- Finishes the underside of a wooden tabletop box, hiding raw board and the ends of two glued pins.
- The box is 330 x 230 outside. Its covering, 0.6 thick, is turned under by 18 along the left, right and rear edges, and should stay visible as a neat border.
- At the front, the bottom board ends 8 behind the box's face; a drawer front moves there, so nothing may project.
- Rubber feet, 3 high, stand on the border. The table is therefore 3.6 below the board.
- It carries no load, but must not scratch furniture if the box is slid or set down on something uneven.
- 5,000 a year, dry rooms.

A soft sheet does both jobs, hiding the board and protecting furniture, so I use felt, cut on a steel-rule die and glued on.

At 1.5 mm it is thicker than the 0.6 mm turned edges and hides the step beside them. It still hangs 2.1 mm clear of the table, so the box stands on its feet and doesn't rock on the felt.

The outline is a plain rectangle, 294 x 204 mm. It butts against the turned-under covering on three sides and stops flush with the board's front edge, clear of the drawer front. Felt doesn't fray when cut, so the edges need no hem. The pins end flush with the board, and the sheet simply runs over them.

The model, in FreeCAD:

```python
"""Base sheet."""

import FreeCAD as App
import Part
from FreeCAD import Vector

WIDTH = 330
DEPTH = 230
WALL = 12
DRAWER_WALL = 6
SKIN = 0.6
FELT = 1.5
TURN_UNDER = 18
PLAY = 0.2  # fits in wood
INNER_W, INNER_D = WIDTH - 2 * (SKIN + WALL), DEPTH - 2 * (SKIN + WALL)
REBATE = WALL - DRAWER_WALL - 2 * SKIN  # the sides end where the drawer front begins
SIDE_LENGTH = INNER_D + 2 * REBATE
FLOOR = (INNER_W + 2 * (REBATE - PLAY), SIDE_LENGTH - 2 * PLAY)
length = WIDTH - 2 * TURN_UNDER
width = FLOOR[1] / 2 + DEPTH / 2 - TURN_UNDER
thick = FELT

result = Part.makeBox(length, width, thick, Vector(-length / 2, -width / 2, 0))
Part.show(result)
```
